A motor shaft is made in two pieces; this is the rear one. Datum: the main shaft's rear end face, distances rearward in mm.
- It is shrunk into the main shaft's bore, 28 across and 78 deep, whose end is heated to 240 °C. A 6 mm cross pin goes through both, 8 ahead of the datum.
- Rotor packs with a 50 bore must slide over it afterwards.
- Brake hub, bore 35, from 16 to 52, on a 10 x 8 x 28 key, with a 0.5 shim at each end and a circlip behind.
- Bearing 30 x 16, from 59 to 75, with a circlip behind.
- At 80, an encoder shaft with a 1:10 taper, 9.25 at its mouth and 10 long, drawn in by an M4 screw that reaches 20 in.
- Brake torque 70 N m; bearing load 375 N radial, 900 N thrust.

Everything here must run true to the main shaft, so pin, journals and encoder taper are ground about one axis on a turned C45 blank.

The pin is 28.04 mm by 72, 0.04 over its bore. At 240 °C the bore opens by about 0.07, enough to drop in. Cold, the grip is many times the brake's 70 N m, and the cross pin backs it.

Behind the joint a 49 mm collar stays under the packs' 50 mm bore and gives the front shim its shoulder at 15.5. From there the diameters only step down, 35 then 30, so each part goes on from the rear. Circlip grooves lie at 52.5 and 75. At the brake keyway, reckoned as a 30 mm bar, 70 N m gives 13 MPa. The taper is cut 11 deep, so the encoder seats on the cone and not on its end.

CAD program (OpenSCAD, mm):

```openscad
/*
Shaft stub. Slimmer than the rotor's bore, so that it goes into the bare shaft.

z = 0 is the main shaft's rear end face and Z points forward, into its bore: distances rearward are negative here.
Names that end in _X are places along the motor, from its flange face, also positive forward.
*/

$fn = 96;

eps = 1;

LEAD = 0.5;  // lead-in chamfers
K5 = 0.01;  // journals over their bearings' bores
M6 = 0.02;  // the seat over the brake hub's
PITCH = 0.7;  // M4
TAP_DRILL = 3.3;
HOUSING_L = 310;
FLANGE_T = 17;
HOUSING_X = -FLANGE_T - HOUSING_L;
REAR_BEARING = [30, 62, 16];  // 6206
RELIEF_W = 2.5;
RELIEF_DEPTH = 0.4;
STUB_X = -268;  // the lathe takes 350 at most, so the rear end is a shrunk-in stub
STUB_PIN_D = 28;
STUB_PIN_L = 72;
STUB_COLLAR_D = 49;
HUB_SEAT_D = 35;
STUB_END_X = -348;
STUB_PRESS = 0.04;  // pin and bore are ground; the bare shaft's end is heated to 240 C for it
CROSS_PIN_D = 6;
CROSS_PIN_Z = 8;
HUB_KEY = [10, 5, 28];  // keyway DIN 6885
CLIP_GROOVE_W = 1.6;
CLIP_GROOVE_D = [33, 28.6];  // DIN 471, for the hub seat and the rear journal
CONE_D = 9.25;  // encoder taper 1:10
CONE_L = 10;
CONE_TAPER = 0.1;
CONE_THREAD_L = 23;
BRAKE_HUB_L = 36;
BRAKE_HUB_X = -284;
SHIM_T = 0.5;

STUB_PIN_R = (STUB_PIN_D + STUB_PRESS) / 2;
HUB_SEAT_R = (HUB_SEAT_D + M6) / 2;
REAR_JOURNAL_R = (REAR_BEARING[0] + K5) / 2;
HUB_Z = BRAKE_HUB_X + SHIM_T - STUB_X;
BEARING_Z = HOUSING_X - STUB_X;
STUB_END_Z = STUB_END_X - STUB_X;
STUB_CLIPS = [
    [CLIP_GROOVE_D[0], HUB_Z - BRAKE_HUB_L - 2 * SHIM_T],
    [CLIP_GROOVE_D[1], BEARING_Z - REAR_BEARING[2]]
];
HUB_KEY_Z = HUB_Z - SHIM_T - BRAKE_HUB_L / 2;

// Half section of a ring about the axis.
module ring(inner, outer, z0, z1) {
    translate([inner, min(z0, z1)])
        square([outer - inner, abs(z1 - z0)]);
}

// Half section of a blind tapped hole up from z = 0: the thread, plain at its major diameter, then the core hole.
module tapped(d, thread_l) {
    core = TAP_DRILL / 2;
    depth = thread_l + 2 * PITCH;
    polygon([
        [0, -eps], [d / 2, -eps], [d / 2, thread_l],
        [core, thread_l], [core, depth], [0, depth + core / tan(59)]
    ]);
}

// Grinding relief between a journal of radius r and its shoulder; the journal lies toward way.
module relief(r, shoulder, way) {
    ring(r - RELIEF_DEPTH, r + eps, shoulder, shoulder + way * RELIEF_W);
}

// A closed keyway on top of a journal of radius r.
module keyway(r, size, middle) {
    width = size[0];
    depth = size[1];
    length = size[2];
    translate([0, r - depth, middle])
        rotate([-90, 0, 0])
            linear_extrude(depth + eps)
                hull()
                    for (side = [-1, 1])
                        translate([0, side * (length - width) / 2])
                            circle(d = width);
}

STUB_FRONT = [
    [STUB_PIN_R - LEAD, STUB_PIN_L],
    [STUB_PIN_R, STUB_PIN_L - 4 * LEAD],
    [STUB_PIN_R, 0],
    [STUB_COLLAR_D / 2, 0],
    [STUB_COLLAR_D / 2, HUB_Z]
];
STUB_REAR = [
    [HUB_SEAT_R, HUB_Z],
    [HUB_SEAT_R, BEARING_Z + LEAD],
    [HUB_SEAT_R - LEAD, BEARING_Z],
    [REAR_JOURNAL_R, BEARING_Z],
    [REAR_JOURNAL_R, STUB_END_Z + 1],
    [REAR_JOURNAL_R - LEAD, STUB_END_Z]
];
STUB_CONE = [
    [CONE_D / 2, STUB_END_Z],
    [(CONE_D - (CONE_L + 1) * CONE_TAPER) / 2, STUB_END_Z + CONE_L + 1]
];
STUB_RELIEFS = [
    [STUB_PIN_R, 0, 1],
    [HUB_SEAT_R, HUB_Z, -1],
    [REAR_JOURNAL_R, BEARING_Z, -1]
];

module stub() {
    difference() {
        rotate_extrude()
            difference() {
                polygon(concat(
                    [[0, STUB_PIN_L]], STUB_FRONT, STUB_REAR, STUB_CONE,
                    [[0, STUB_CONE[1][1]]]
                ));
                for (groove = STUB_RELIEFS)
                    relief(groove[0], groove[1], groove[2]);
                for (clip = STUB_CLIPS)
                    ring(clip[0] / 2, clip[0], clip[1] - CLIP_GROOVE_W, clip[1]);
                translate([0, STUB_END_Z])
                    tapped(4, CONE_THREAD_L);
            }
        keyway(HUB_SEAT_D / 2, HUB_KEY, HUB_KEY_Z);
        translate([0, 0, CROSS_PIN_Z])
            rotate([90, 0, 0])
                cylinder(d = CROSS_PIN_D, h = STUB_COLLAR_D, center = true);
    }
}

stub();
```
